This is the floor of a small racing quadcopter, and everything else is built up on it. Datum: craft centre, x across, y aft, in mm.

- Four arms, 21 wide at the root, lie on top at 38.6 degrees from x. Each lifts with 10 N, 110 from the centre.
- M3 press nuts for the arm screws enter from below at (±8, ±6) and (±24.8, ±18.6). They need 4.2 holes and have 1.5 long shanks.
- M3 screws pass at (±15.25, ±15.25).
- Standoffs, 5 round with M3 screws, stand at x ±16.25, y -77, -32, 36.7 and 78.6.
- Two upright camera walls have tabs 6.3 x 1.5 and 1.8 long, at x ±15.15, y -66.8 and -42.2.
- Leads and cable ties must pass at y ±23 and in the nose.
- Light, for outdoor use; 3,000 a year.

I rout this plate from 2 mm phenolic laminate. That thickness holds the whole 1.5 mm nut shank and keeps the 1.8 mm tabs 0.2 mm short of the underside.

The body is 40 mm wide, which leaves 3.75 mm from the standoff axes to the edge. Four lobes of 8.2 mm radius spread out under the arm roots, so the arms bear on the plate beyond their outer screws. Elsewhere, triangular windows take out weight and leave diagonal struts between the standoffs.

The tab slots are 7.6 x 1.7 mm, with round ends as the cutter leaves them. The extra length lets a square-cornered tab clear those ends. A 0.3 mm chamfer on the upper edge guides the tabs in. Two slots of 23 x 3 mm at y ±23 pass leads and ties, and there are three smaller ones in the nose. M3 holes are 3.2 mm.

The part in FreeCAD (millimetres):

```python
"""Bottom plate."""

import math

import FreeCAD as App
import Part
from FreeCAD import Vector

BOTTOM_T = 2
THIN_T = 1.5  # the camera walls, or cheeks
M3_CLEAR = 3.2
PRESS_NUT_HOLE_D = 4.2
LEAD_IN = 0.3
PLAY = 0.2  # between routed pieces
STANDOFF_X = 16.25
NOSE_Y, FORE_Y, AFT_Y, TAIL_Y = -77, -32, 36.7, 78.6  # the four pairs of standoffs
BODY_HALF = 20
CORNER_R = BODY_HALF - STANDOFF_X
STACK_PITCH = 30.5  # flight controller standard, M3
INNER_SCREW = (8, 6)
OUTER_SCREW = (24.8, 18.6)
STACK_SCREW = (STACK_PITCH / 2, STACK_PITCH / 2)
CAMERA_BAY = 28.8  # for a camera case or bracket 28 wide
CHEEK_X = (CAMERA_BAY + THIN_T) / 2
CHEEK_Y = (NOSE_Y + FORE_Y) / 2
TAB_PITCH, TAB_SLOT_L, TAB_SLOT_W = 24.6, 7.6, THIN_T + PLAY
BOTTOM_LOBE = (26.7, 21, 8.2)  # under the arms
BOTTOM_NOSE_TIP, BOTTOM_NOSE_R, BOTTOM_NOSE_CORNER = -85.4, 20, (15.5, -78, 4.5)
BOTTOM_TAIL_TIP, BOTTOM_TAIL_R = 83.4, 40
BOTTOM_FRONT_BLEND_Y, BOTTOM_FRONT_BLEND_R = -50.5, 28
BOTTOM_REAR_BLEND_Y, BOTTOM_REAR_BLEND_R = 39.2, 10
BOTTOM_WAIST, BOTTOM_WAIST_R = 27.3, 24
NOSE_SLOT_Y, NOSE_SLOT_L, NOSE_SLOT_W = -66.5, 14, 3
TIE_SLOT, TIE_SLOT_L, TIE_SLOT_W = (6, -77), 5.5, 2
LEAD_SLOT_Y, LEAD_SLOT_L, LEAD_SLOT_W = 23, 23, 3  # for leads and cable ties
BOTTOM_SIDE_WINDOWS = [
    [(12.3, -72.3, 2.5), (12.3, -38.7, 2.5), (3.4, -55.5, 3)],
    [(14.2, 34.2, 1.6), (14.2, 75.8, 1.6), (3.5, 55, 3)],
]
BOTTOM_MIDDLE_WINDOWS = [  # base y, half width, tip y, corner radius
    (-33.5, 10.4, -53, 2.5),
    (32.3, 9, 49.8, 2.5),
    (78, 8.8, 60.5, 2.5),
]
X, Y, Z = Vector(1, 0, 0), Vector(0, 1, 0), Vector(0, 0, 1)


def pair(x, y):
    return [(x, y), (-x, y)]


def four(x, y):
    return pair(x, y) + pair(x, -y)


def mirrored(points):
    """The other side of a half outline, in the order that carries on round it."""
    return [(-x, y, radius) for x, y, radius in reversed(points) if x]


CLAMP_SCREWS = four(*INNER_SCREW) + four(*OUTER_SCREW)
POSTS = four(*STACK_SCREW)
CAGE_SCREWS = [spot for y in (NOSE_Y, FORE_Y, AFT_Y) for spot in pair(STANDOFF_X, y)]
STANDOFFS = CAGE_SCREWS + pair(STANDOFF_X, TAIL_Y)
TAB_SLOTS = [(x, CHEEK_Y + y) for x, y in four(CHEEK_X, TAB_PITCH / 2)]


def outline(arcs):
    """A face bounded by arcs (start, middle, end) and the lines that join them."""
    edges = []
    for arc, onward in zip(arcs, arcs[1:] + arcs[:1]):
        edges.append(Part.Arc(*arc).toShape())
        edges.append(Part.makeLine(arc[2], onward[0]))
    return Part.Face(Part.Wire(edges))


def rounded(corners):
    """A polygon of corners (x, y, radius)."""
    arcs = []
    for i, (x, y, radius) in enumerate(corners):
        corner = Vector(x, y, 0)
        back = (Vector(*corners[i - 1][:2], 0) - corner).normalize()
        ahead = (Vector(*corners[(i + 1) % len(corners)][:2], 0) - corner).normalize()
        half_angle = back.getAngle(ahead) / 2
        reach = radius / math.tan(half_angle)
        middle = corner + (back + ahead).normalize() * (radius / math.sin(half_angle) - radius)
        arcs.append((corner + back * reach, middle, corner + ahead * reach))
    return outline(arcs)


def belt(circles):
    """An outline of arcs and their common tangents, anticlockwise round circles (x, y, radius). A negative radius is a hollow."""
    outs = []
    for (x0, y0, r0), (x1, y1, r1) in zip(circles, circles[1:] + circles[:1]):
        heading = math.atan2(y1 - y0, x1 - x0) - math.asin((r1 - r0) / math.hypot(x1 - x0, y1 - y0))
        outs.append(Vector(math.sin(heading), -math.cos(heading), 0))
    arcs = []
    for (x, y, radius), first, last in zip(circles, outs[-1:] + outs[:-1], outs):
        centre = Vector(x, y, 0)
        middle = (first + last).normalize()
        arcs.append((centre + first * radius, centre + middle * radius, centre + last * radius))
    return outline(arcs)


def triangle(base, half, tip, radius):
    """A truss window on the keel line."""
    return rounded([(-half, base, radius), (half, base, radius), (0, tip, radius)])


def slot(x, y, length, width, along):
    """A round-ended slot, of overall length."""
    centre = Vector(x, y, 0)
    tip = along * (length / 2)
    bend = along * ((length - width) / 2)
    across = along.cross(Z) * (width / 2)
    return outline([
        (centre + bend + across, centre + tip, centre + bend - across),
        (centre - bend - across, centre - tip, centre - bend + across),
    ])


def slot_mouths(plate):
    """The edges of the four tab slots in a plate's upper face."""
    mouths = []
    for edge in plate.Edges:
        spot = edge.CenterOfMass
        if abs(spot.z - BOTTOM_T) < 1e-4 and any(
            abs(spot.x - x) < TAB_SLOT_W and abs(spot.y - y) < TAB_SLOT_L / 2 for x, y in TAB_SLOTS
        ):
            mouths.append(edge)
    return mouths


lobe_x, lobe_y, lobe_r = BOTTOM_LOBE
side = [
    (0, BOTTOM_NOSE_TIP + BOTTOM_NOSE_R, BOTTOM_NOSE_R),
    BOTTOM_NOSE_CORNER,
    (BODY_HALF + BOTTOM_FRONT_BLEND_R, BOTTOM_FRONT_BLEND_Y, -BOTTOM_FRONT_BLEND_R),
    (lobe_x, -lobe_y, lobe_r),
    (BOTTOM_WAIST + BOTTOM_WAIST_R, 0, -BOTTOM_WAIST_R),
    (lobe_x, lobe_y, lobe_r),
    (BODY_HALF + BOTTOM_REAR_BLEND_R, BOTTOM_REAR_BLEND_Y, -BOTTOM_REAR_BLEND_R),
    (STANDOFF_X, TAIL_Y, CORNER_R),
    (0, BOTTOM_TAIL_TIP - BOTTOM_TAIL_R, BOTTOM_TAIL_R),
]
plate = belt(side + mirrored(side)).extrude(Z * BOTTOM_T)

openings = []
for window in BOTTOM_SIDE_WINDOWS:
    openings += [rounded(window), rounded(mirrored(window))]
for window in BOTTOM_MIDDLE_WINDOWS:
    openings.append(triangle(*window))
for x, y in TAB_SLOTS:
    openings.append(slot(x, y, TAB_SLOT_L, TAB_SLOT_W, Y))
openings.append(slot(0, NOSE_SLOT_Y, NOSE_SLOT_L, NOSE_SLOT_W, Y))
for x, y in pair(*TIE_SLOT):
    openings.append(slot(x, y, TIE_SLOT_L, TIE_SLOT_W, Y))
for y in (-LEAD_SLOT_Y, LEAD_SLOT_Y):
    openings.append(slot(0, y, LEAD_SLOT_L, LEAD_SLOT_W, X))
plate = plate.cut([opening.extrude(Z * BOTTOM_T) for opening in openings])
plate = plate.makeChamfer(LEAD_IN, slot_mouths(plate))

holes = [Part.makeCylinder(M3_CLEAR / 2, BOTTOM_T, Vector(x, y, 0)) for x, y in POSTS + STANDOFFS]
holes += [Part.makeCylinder(PRESS_NUT_HOLE_D / 2, BOTTOM_T, Vector(x, y, 0)) for x, y in CLAMP_SCREWS]

result = plate.cut(holes)
Part.show(result)
```
